This cross rail closes one end of the electrics bay, low in the welded steel frame of an indoor automated vehicle. Positions are from the vehicle's centreline, heights from the ground.

- It spans between two side rails whose inner faces are at ±388.5 mm.
- Two 40 x 40 mm posts stand on its top, at height 79, centred at ±289. Its outward face is flush with theirs, and a wheel's hinge pad lies against both.
- Each hinge puts up to 210 N m into posts and rail, in their common vertical plane.
- An equipment plate lies on top, with M4 screws at ±200.
- The floor sheet lies against its underside, at height 59, with one M4 screw at 0.
- A sensor plate is fixed to its outward face with M4 screws at ±95, height 69.
- No nut can be reached behind any of these screws.
- 80 a year.

Floor and equipment plate leave 20 mm of height, and the posts are 40 mm wide, so a 40 x 20 mm rectangular tube fills the place. I saw it from S235, which welds to the frame, to 777 mm, the distance between the side rails.

The wall is 4 mm. No nut can be reached, so the screws need threads in the tube itself, and 4 mm gives an M4 one full diameter. There are two tapped holes in the top, one below and two in the outward face, all on the middle line of their walls. They are drilled once the frame is welded, so that distortion doesn't shift them.

The same wall carries the hinge load. If the rail took all 210 N m without help from the posts, its section modulus of about 1,985 mm³ would see 106 MPa, against a yield of 235.

The model, in CadQuery:

```python
"""Bay rail. X runs across the vehicle from its centreline, -Y points outward, and z = 0 is 69 above the ground."""

import cadquery as cq

DECK_W = 860
SKIN_T = 1.5
TUBE, TUBE_LOW, TUBE_WALL, TUBE_INNER_R = 40, 20, 4, 2  # the wall gives an M4 screw one diameter of thread
FRAME_Y = DECK_W / 2 - SKIN_T
MOUNT_SCREW_Y = 200
SENSOR_SCREW_Y = 95
SIDES = (-1, 1)


class Tube:
    """A tube along X. Its tapped holes are (x, offset from the middle of the face, thread) in the top, the -Y, the bottom and the +Y wall."""

    def __init__(self, length, height=TUBE, wall=TUBE_WALL, top=(), front=(), under=(), back=()):
        self.length = length
        self.height = height
        self.wall = wall
        self.top = top
        self.front = front
        self.under = under
        self.back = back

    def holes(self):
        """Each hole's mouth, the normal of its face, and its thread."""
        return [*[((x, y, self.height / 2), (0, 0, 1), m) for x, y, m in self.top], *[((x, -TUBE / 2, z), (0, -1, 0), m) for x, z, m in self.front],
                *[((x, y, -self.height / 2), (0, 0, -1), m) for x, y, m in self.under], *[((x, TUBE / 2, z), (0, 1, 0), m) for x, z, m in self.back]]


BAY_RAIL = Tube(2 * (FRAME_Y - TUBE), TUBE_LOW, top=[(s * MOUNT_SCREW_Y, 0, 4) for s in SIDES], under=[(0, 0, 4)],
                front=[(s * SENSOR_SCREW_Y, 0, 4) for s in SIDES])
tube = BAY_RAIL

bore = (
    cq.Workplane("XY")
    .box(tube.length, TUBE - 2 * tube.wall, tube.height - 2 * tube.wall)
    .edges("|X").fillet(TUBE_INNER_R)
)
part = (
    cq.Workplane("XY")
    .box(tube.length, TUBE, tube.height)
    .edges("|X").fillet(TUBE_INNER_R + tube.wall)
    .cut(bore)
)
for mouth, normal, thread in tube.holes():
    part = part.cut(cq.Workplane(cq.Plane(origin=mouth, normal=normal)).circle(thread / 2).extrude(-1.5 * tube.wall))

result = part
```
